We need the core of a grooved rail wheel for a camera dolly, 800 a year. Take the tyre's mid-plane as datum.

- Tyre: plastic (acetal), 46 mm wide, bore 44.0 mm, with a 0.8 mm chamfer at both mouths. It must not turn or creep on the hub.
- Bearings: two sealed 6001 (12 × 28 × 8 mm), outer faces at ±24 mm. A fixed 12 mm axle carries them.
- Side plates: faces at ±25 mm. Only their 17 mm bosses may touch, and only on the bearings' inner rings.

In an emergency stop the worst wheel carries about 600 N. At full travel speed it turns at 660 rpm. It runs indoors, close to microphones.

The hub joins a plastic tyre to two bearings and must run true, so I turn it from 6061 bar.

- **Tyre grip:** the seat is turned to 44.08 mm, and a knurl is rolled up from it to 44.3 mm over its crests. That is 0.3 mm over the tyre's bore, a stretch of 0.7%, which acetal bears. A 1 mm chamfer leads the tyre on, and a 50 mm rim, 1.5 mm thick, stops it at the far end. A seat left at 44.08 mm would grip too weakly: on 44 mm, acetal grows about 0.0038 mm more than aluminium per °C, so 21 °C of warming would use up its 0.08 mm, and sooner once the plastic has relaxed. The tyre could then creep. Over the crests, even if relaxing takes half of the 0.3 mm, the other 0.15 mm lasts for 39 °C of warming, more than the wheel sees indoors.
- **Bearings:** each seat is 27.99 mm across and starts 16 mm from the middle, which puts the outer faces at ±24 mm. The 24 mm bore between them leaves a 2 mm shoulder. It touches the outer rings and clears the inner ones.
- **Length:** 49 mm overall leaves 0.5 mm to each side plate and sinks the bearings 0.5 mm below the hub's ends.

About 8 mm of metal remains between bearing and tyre, ample for 600 N.

CAD program (build123d, mm):

```python
"""Wheel hub. Knurled where the tyre is pressed on."""

from build123d import *

BEARING_FIT = 0.01
WHEEL_W = 46
HUB_D = 44
HUB_W = 49
WHEEL_BEARING_Y = 16


def outline(points, plane=Plane.XY):
    with BuildSketch(plane) as sketch:
        with BuildLine():
            Polyline(*points, close=True)
        make_face()
    return sketch.sketch


def half_section(*points):
    """The section of a turned piece, as (diameter, z)."""
    return outline([(d / 2, z) for d, z in points], Plane.XZ)


BEARINGS = {"6001": (12, 17.1, 28, 8), "608": (8, 12.5, 22, 7), "6803": (17, 19.9, 26, 5)}

seat, end, grip = BEARINGS["6001"][2] - BEARING_FIT, HUB_W / 2, HUB_D + 0.3  # the grip is over the knurl's crests, rolled up from 44.08
with BuildPart() as hub:
    revolve(half_section((seat + 1, -end), (grip - 2, -end), (grip, 1 - end), (grip, WHEEL_W / 2), (HUB_D + 6, WHEEL_W / 2), (HUB_D + 6, end), (seat + 1, end), (seat, end - 0.5),
                         (seat, WHEEL_BEARING_Y), (24, WHEEL_BEARING_Y), (24, -WHEEL_BEARING_Y), (seat, -WHEEL_BEARING_Y), (seat, 0.5 - end)), Axis.Z)

result = hub.part
```
